- Inner part of a sliding armrest pad. It forms the pad's underside and joins it to the base it slides on.
- Datum: the visible underside face. Depths run into the pad; x runs forward from the rear slider screws.
- Base: 121 mm wide, 30 mm deep, front end at x = 162.5. It moves 75 mm rearward in the pad.
- Two sliders seat at depth 26: 4.2 mm screws at x = 0 and 65, ±43.5 mm, through slots 10 mm wide.
- A release paddle 51 mm wide reaches x = 233 and swings to depth 26. Fingers reach it from the nose, at x = 254.
- The outer shell's floor lies at depth 38, with openings 21 mm wide under each screw pair; behind them there is room to depth 48.5.
- The shell's rim lies flush with the datum face and surrounds the part: 157 mm wide outside, x = -100 to 254. Its 2.5 mm walls lean inward, to 147 mm at the waist and x = -74 to 245.5 at depth 40. The rear wall is open for the base, 131 mm wide at the rim and 123 mm at depth 31, where the opening ends.
- Six 4.2 mm screws clamp the pad: x = -22.5 and 87.5, ±40 mm; x = 176.5, ±14.5 mm.
- Worst load: each front slider screw point pushed into the pad with 840 N, each rear one pulled out with 590 N.
- Up to 90 °C; 120,000 a year.

The hard part is 840 N on a post in the middle of a thin floor. I mould the carrier in PC-ABS and run four beams, 2.5 mm thick, across each pair of posts. They drop through the shell's openings to depth 48, so they stand 14.5 mm below the well's floor. A post lies 17.5 mm from the well's wall: 14,700 N·mm over about 570 mm³ gives 26 MPa. PC-ABS yields at about 55 at room temperature, but at 90 °C at only about 35, so a short load leaves about a quarter in reserve in a hot car. Beams 1.8 mm thick have only about 440 mm³ and would reach 33 MPa there, with almost no reserve. At 19.5 mm over all the four still pass the 21 mm openings. They are as thick as the well's floor and may leave sink marks in it, but the base covers these wherever it slides.

The posts are 8.4 mm across, which passes the 10 mm slots, and their screws grip 16 mm.

The well is 122 mm wide and 31 mm deep, open to the rear, and leaves the base 0.7 mm a side. The finger channel is 26.5 mm deep, just clear of the paddle. The clamping screws' heads are sunk flush or deeper, so nothing that slides or swings meets them.

Thin ribs under well and channel stand on the shell's floor. Everything draws in one straight pull.

The part in FreeCAD (millimetres):

```python
"""Pad carrier, visible face up at z = 62 (depth = 62 - z); the rear slider screws are at x = -77.5."""

from math import copysign, radians, sqrt, tan

import FreeCAD as App
import Part
from FreeCAD import Vector

WALL, RIB, DRAFT, RIB_DRAFT = 2.5, 1.3, 1, 0.6
FACE = 62  # carrier face and shell rim
UNDER = FACE - WALL
LONG_SCREW_L = 19
HEAD_D = 8
PILOT_D, CLEAR_D, BOSS_D, TIP_ROOM = 3.3, 4.6, 8.4, 0.9
SEAM = 22
DISH_Z = 11
SHELL_ROWS = [(SEAM, -151.5, (-137, 76.5), 73.5, (133, 74), (162, 59), 168),
              (45, -167.5, (-156, 78), 78, (144.5, 77), (169.5, 62.5), 173.5),
              (FACE, -177.5, (-166.5, 78.5), 78.5, (152.5, 77.5), (173, 63.5), 176.5)]
SHELL_REAR_Y = 67.5
SHELL_RADII = (8, 22, 12, 6)
DECK_T = 2
DECK = SEAM + DECK_T
WELL_Y, WELL_FRONT, WELL_Z, WELL_R = 61, 86.5, 31, 1.5
CHANNEL_Y, CHANNEL_Z, CHANNEL_R = (34, 36.5), 35.5, 1.5
CHEEK_RIBS_X, GUSSET_END = (112, 138, 158), 165
FLOOR_RIBS_X = (-145, -125, -100, -52, -35, 10, 28, 46, 64, 81.5)
BEAMS, BEAM_T, BEAM_Y, BEAM_Z = (-8.5, -3, 3, 8.5), 2.5, 61, DISH_Z + WALL + 0.5  # deep ribs across each pair of posts
RECESS_D, RECESS_Z, CHANNEL_SEAT = 9.5, DECK + WALL, CHANNEL_Z - 3.5  # no head stands in the paddle's way
WELL_SCREWS = [(x, y) for x in (-100, 10) for y in (-40, 40)]
CHANNEL_SCREWS = [(99, y) for y in (-14.5, 14.5)]
CASE_Z = WELL_Z + 1
CASE_FLOOR = CASE_Z + WALL
RAIL_Y = 43.5  # from the middle to each row of slider screws
PLAY = 0.25
RAIL_T = 1.2
SLIDER_SEAT = 3
SLIDER_Z = CASE_FLOOR + RAIL_T + PLAY
ACCESS_D = HEAD_D + 0.5
POSTS_X = (-77.5, -12.5)  # the pad covers their slots wherever it stands
POSTS = [(x, y) for x in POSTS_X for y in (-RAIL_Y, RAIL_Y)]


def inset_corner(before, corner, after, d):
    """The corner of a counterclockwise outline, moved in by d from both of its sides."""
    a = (corner - before).normalize()
    b = (after - corner).normalize()
    return corner + (b - a) * (d / a.cross(b).z)


def prism(outline, z0, z1, taper=0):
    """An outline raised or sunk from z0 to z1; it narrows on the way by taper."""
    inset = abs(z1 - z0) * tan(radians(taper))
    n = len(outline)
    base = [Vector(x, y, z0) for x, y in outline]
    end = [inset_corner(base[i - 1], base[i], base[(i + 1) % n], inset) + Vector(0, 0, z1 - z0) for i in range(n)]
    loops = [base, end] + [[base[i - 1], base[i], end[i], end[i - 1]] for i in range(n)]
    faces = [Part.Face(Part.makePolygon(loop + loop[:1])) for loop in loops]
    return Part.makeSolid(Part.makeShell(faces))


def box(x0, x1, y0, y1, z0, z1, taper=0):
    return prism([(x0, y0), (x1, y0), (x1, y1), (x0, y1)], z0, z1, taper)


def pegs(points, d, z0, z1, taper=RIB_DRAFT, seam=0):
    """Bosses or cored holes, d across at z0; seam turns them about their axes."""
    height, way = abs(z1 - z0), Vector(0, 0, z1 - z0)
    solids = []
    for x, y in points:
        base = Vector(x, y, z0)
        if taper:
            peg = Part.makeCone(d / 2, d / 2 - height * tan(radians(taper)), height, base, way)
        else:
            peg = Part.makeCylinder(d / 2, height, base, way)
        solids.append(peg.rotated(base, Vector(0, 0, 1), seam))
    return solids


def rib(x0, x1, y0, y1, z0, z1, thick=RIB):
    """A rib along x or y, from its root at z0 to its top at z1."""
    half = thick / 2 + abs(z1 - z0) * tan(radians(RIB_DRAFT)) / 2
    return box(x0 - half, x1 + half, y0 - half, y1 + half, z0, z1, RIB_DRAFT)


def beam_room():
    """The way for the carrier's beams through the shell's floor into the room behind it."""
    return [box(x + BEAMS[0] - 2, x + BEAMS[-1] + 2, -BEAM_Y - 1.5, BEAM_Y + 1.5, DECK + 1, DISH_Z, DRAFT) for x in POSTS_X]


def flip(v):
    return Vector(v.x, -v.y, v.z)


def arc_edge(centre, start, end):
    """The shorter arc about centre from start to end."""
    middle = (start - centre + end - centre).normalize()
    return Part.Arc(start, centre + middle * (start - centre).Length, end).toShape()


def rounding(start, end, corner, circle, r):
    """The centre of the fillet between a line and a circle, and the directions from it to the line and to the circle."""
    along = (end - start).normalize()
    out = Vector(along.y, -along.x, 0)
    hub = circle.Center
    bulge = 1 if hub.y > corner.y else -1  # the sides are hollow at the seam
    reach = circle.Radius - bulge * r
    offset = corner - out * r - hub
    b = offset.dot(along)
    step = copysign(sqrt(b * b - offset.dot(offset) + reach * reach), b) - b
    centre = hub + offset + along * step
    return centre, out, (centre - hub).normalize() * bulge


def shell_outline(row, inset):
    z, rear, corner, waist, front, cheek, nose = row
    tail, corner, front, cheek = [Vector(x, -y, z) for x, y in ((rear, SHELL_REAR_Y), corner, front, cheek)]
    side = Part.Circle(corner, Vector(0, -waist, z), front)
    tip = Part.Circle(cheek, Vector(nose, 0, z), flip(cheek))

    tail_r, corner_r, front_r, cheek_r = SHELL_RADII
    corner_c, to_flank, to_side = rounding(tail, corner, corner, side, corner_r)
    front_c, to_cheek, from_side = rounding(front, cheek, front, side, front_r)
    cheek_c, _, to_tip = rounding(front, cheek, cheek, tip, cheek_r)
    tail_c = inset_corner(flip(tail), tail, corner, tail_r)

    # start, centre and end of each rounded corner, counterclockwise from the rear
    rounds = [
        (c + a * (r - inset), c, c + b * (r - inset))
        for c, a, b, r in (
            (tail_c, Vector(-1, 0, 0), to_flank, tail_r),
            (corner_c, to_flank, to_side, corner_r),
            (front_c, from_side, to_cheek, front_r),
            (cheek_c, to_cheek, to_tip, cheek_r),
        )
    ]
    rounds += [(flip(end), flip(c), flip(start)) for start, c, end in reversed(rounds)]
    hubs = (None, side.Center, None, tip.Center, None, flip(side.Center), None, None)
    edges = []
    for i, (start, centre, end) in enumerate(rounds):
        following = rounds[(i + 1) % len(rounds)][0]
        edges.append(arc_edge(centre, start, end))
        if hubs[i] is None:
            edges.append(Part.LineSegment(end, following).toShape())
        else:
            edges.append(arc_edge(hubs[i], end, following))
    return Part.Wire(edges)


def shell_body(inset):
    return Part.makeLoft([shell_outline(row, inset) for row in SHELL_ROWS], True, True)


def well(grow=0):
    """The carrier's hollow for the base, open to the rear."""
    bottom = WELL_Z - grow
    hollow = box(-260, WELL_FRONT + grow, -WELL_Y - grow, WELL_Y + grow, FACE, bottom, DRAFT)
    edges = [e for e in hollow.Edges if abs(e.CenterOfMass.z - bottom) < 0.01]
    return hollow.makeFillet(WELL_R + grow, edges)


def channel(grow=0):
    """The finger channel, which widens toward the front."""
    rear, front = (y + grow for y in CHANNEL_Y)
    bottom = CHANNEL_Z - grow
    hollow = prism([(80, -rear), (190, -front), (190, front), (80, rear)], FACE, bottom, 3)
    edges = [e for e in hollow.Edges if abs(e.CenterOfMass.z - bottom) < 0.01 and abs(e.CenterOfMass.y) > 1]
    return hollow.makeFillet(2 + grow, edges)


def carrier_holes():
    return [pegs(WELL_SCREWS, RECESS_D, WELL_Z, RECESS_Z), pegs(WELL_SCREWS, CLEAR_D, RECESS_Z, DECK, 0),
            pegs(CHANNEL_SCREWS, ACCESS_D, CHANNEL_Z, CHANNEL_SEAT), pegs(CHANNEL_SCREWS, CLEAR_D + 0.2, CHANNEL_SEAT, DECK),
            pegs(POSTS, PILOT_D + 0.1, SLIDER_Z, SLIDER_Z + SLIDER_SEAT - LONG_SCREW_L - TIP_ROOM)]


floor, root = WELL_Z - WALL, WELL_Z + 3

# the beams take the posts' loads out to the well's walls
beams = []
for x in POSTS_X:
    for step in BEAMS:
        beams.append(rib(x + step, x + step, -WELL_Y - 1, WELL_Y + 1, root, BEAM_Z, BEAM_T))
    for y in (-RAIL_Y, RAIL_Y):
        beams.append(rib(x + BEAMS[0], x + BEAMS[-1], y, y, root, BEAM_Z, BEAM_T))
half = [(BEAM_Y + 2, root), (BEAM_Y + 1.5, DECK), (BEAM_Y, DECK), (BEAM_Y - DECK + BEAM_Z, BEAM_Z)]
outline = half + [(-y, z) for y, z in half[::-1]]
beam_side = Part.Face(Part.makePolygon([Vector(-100, y, z) for y, z in outline + outline[:1]])).extrude(Vector(200, 0, 0))
beams = beams[0].multiFuse(beams[1:]).removeSplitter().common(beam_side)

carrier = box(-200, 200, -100, 100, UNDER, FACE).fuse(well(WALL)).fuse(channel(WALL)).removeSplitter()
# a grid of ribs under the well and the channel stands on the shell's deck; a thin gusset carries each cheek
ribs = [rib(x, x, -WELL_Y, WELL_Y, root, DECK) for x in FLOOR_RIBS_X]
ribs += [rib(x, x, -CHANNEL_Y[0], CHANNEL_Y[0], CHANNEL_Z, DECK) for x in CHEEK_RIBS_X]
outline = [(GUSSET_END, UNDER), (WELL_FRONT + 5, WELL_Z), (0, WELL_Z), (0, UNDER)]
gusset_side = Part.Face(Part.makePolygon([Vector(x, -100, z) for x, z in outline + outline[:1]])).extrude(Vector(0, 200, 0))
for s in (-1, 1):
    for y in (RAIL_Y, WELL_Y + 0.5):
        ribs.append(rib(FLOOR_RIBS_X[0], WELL_FRONT, s * y, s * y, root, DECK))
    ribs.append(rib(FLOOR_RIBS_X[-2], CHEEK_RIBS_X[0], s * CHANNEL_Y[0], s * CHANNEL_Y[0], CHANNEL_Z, DECK))
    gusset = rib(WELL_FRONT + 1, GUSSET_END, s * (WELL_Y + 1), s * (WELL_Y + 1), UNDER, WELL_Z, RIB - 0.1)
    ribs += gusset.common(gusset_side).Solids
carrier = carrier.multiFuse(ribs + beams.Solids).removeSplitter()
carrier = carrier.cut(well()).cut(channel()).removeSplitter()
rims = []
for edge in carrier.Edges:
    middle = edge.CenterOfMass
    if abs(middle.z - FACE) < 0.01 and 30 < abs(middle.y) < 40 and middle.x > 100:
        rims.append(edge)
carrier = carrier.makeFillet(CHANNEL_R, rims)

room = shell_body(WALL + 0.2)
for way in beam_room():
    room = room.fuse(way)
carrier = carrier.common(room.removeSplitter()).removeSplitter()

# the screws' cups and bosses, and the sliders' posts
carrier = carrier.multiFuse(
    pegs(WELL_SCREWS, RECESS_D + 4, floor, DECK, seam=90)  # seams inside the ribs
    + pegs(CHANNEL_SCREWS, BOSS_D + 0.6, CHANNEL_SEAT, DECK)
    + pegs(CHANNEL_SCREWS, ACCESS_D + 4, CHANNEL_Z - WALL, CHANNEL_SEAT - WALL)
    + pegs(POSTS, BOSS_D, floor, BEAM_Z + 3)
    + pegs(POSTS, BOSS_D, WELL_Z, SLIDER_Z)
).removeSplitter()
for holes in carrier_holes():
    carrier = carrier.cut(holes)

result = carrier.removeSplitter()
Part.show(result)
```
